When a 30 kg tote tilts on the narrow plate of a robot's fork, its edge should land on something that can wear, not on the formed plastic deck. Four such rests are bonded to the deck, two on each side, centred 140 mm behind and 161 mm ahead of the fork's turning axis. The deck is flat there, from the edge of the plate's channel, 102 mm from the centre line, out to a guide at 232 mm. The underside of a level tote passes 11 mm above the deck and must not touch. The tote stands on the plate's rubber strips, whose outer edges lie 98 mm from the centre line. Totes slide over the rests in both directions, and one rest may take 150 N. That makes 800 a year.

This is a small plain block with no fixings, so I print it solid in ABS, flat side down. At 800 a year a mould isn't worth its cost. ABS also bonds well to a plastic deck.

It is 4 mm thick, which leaves 7 mm under a level tote, so a level tote doesn't touch it. Both ends are ramped, 3 mm down over 12 mm, because totes pass in both directions and a square edge would catch them. The ends stay 1 mm thick.

The pad lies under the tote's edge and reaches from 201 to 229 mm, between the head of a deck screw, which ends at 199 mm, and the guide. A tote tips over the strip's edge at 98 mm, so a tilted one sinks 7 x 134 / 131 = 7.2 mm at the guide, 3.8 mm short of the deck. Beside the channel, from 102 to 147 mm, the same pad wouldn't keep a tote off the deck: to sink 7 mm at 147 mm, it would have to sink 7 x 134 / 49 = 19 mm at the guide, where the deck is only 11 mm down.

A thicker pad beside the channel wouldn't do either. At 8 mm it would hold a tilted tote 2.8 mm off the deck at the guide, but only if the deck gave less than 2.8 x 49 / 134 = 1 mm under the pad. The deck is 3 mm ABS, screwed down 195 mm out, 48 mm from that pad's edge: a strip of it 100 mm wide would give about 11 mm there under 150 N, and even a few times stiffer it gives too much.

At 229 mm, 34 mm outside the screws, the same strip would still give 11 x (34 / 48)³ = about 4 mm, and let the tote down onto the deck beside the pad. So I ask the fork's designer for a post under the middle of each pad's length, 220 mm from the centre line. It stands on the fork's bottom plate, is 72 mm high like the deck's other posts, and needs no screw on top. The pad's edge is then 9 mm outside a post, with the nearest screw at most 56 mm from that post. With ABS at 2,200 MPa and 225 mm4 for the strip, it gives 150 x 9² x 65 / (3 x 2,200 x 225) = 0.5 mm.

The pad is 74 mm long and 28 mm wide. Its level top is 50 mm long. A tilted tote bears only on a narrow strip of that top, along its own edge or the pad's; on a strip 50 mm long and 1 mm wide, 150 N gives 3 MPa, well under the 30 MPa or so that printed ABS bears. The two outer corners are rounded by 12 mm. The flat underside gives the whole area to the adhesive.

The model, in FreeCAD:

```python
"""Rest pad, drawn for the left side; on the right it is turned half round.

x is measured from the pad's middle, y from the fork's centre line and z from the top of the deck.
"""

import FreeCAD as App
import Part
from FreeCAD import Vector

BLEND = 12
PAD_Y = (201, 229)  # under a tote's edge, between the deck's screws and the guide
PAD_LENGTH = 74
PAD_T, PAD_RAMP = 4, (12, 3)  # they lie 7 under a tote on the plate, and are ramped at both ends

rear, front = -PAD_LENGTH / 2, PAD_LENGTH / 2
run, rise = PAD_RAMP
width = PAD_Y[1] - PAD_Y[0]

pad = Part.makeBox(PAD_LENGTH, width, PAD_T, Vector(rear, PAD_Y[0], 0))
# the two upright edges on the far side
corners = [
    e for e in pad.Edges
    if abs(e.CenterOfMass.z - PAD_T / 2) < 0.01 and abs(e.CenterOfMass.y - PAD_Y[1]) < 0.01
]
pad = pad.makeFillet(BLEND, corners)

# side view with the ramps, in x and z
section = [
    (rear, 0),
    (front, 0),
    (front, PAD_T - rise),
    (front - run, PAD_T),
    (rear + run, PAD_T),
    (rear, PAD_T - rise),
    (rear, 0),
]
side = Part.Face(Part.makePolygon([Vector(x, PAD_Y[0], z) for x, z in section]))
pad = pad.common(side.extrude(Vector(0, width, 0))).removeSplitter()

result = pad
Part.show(result)
```
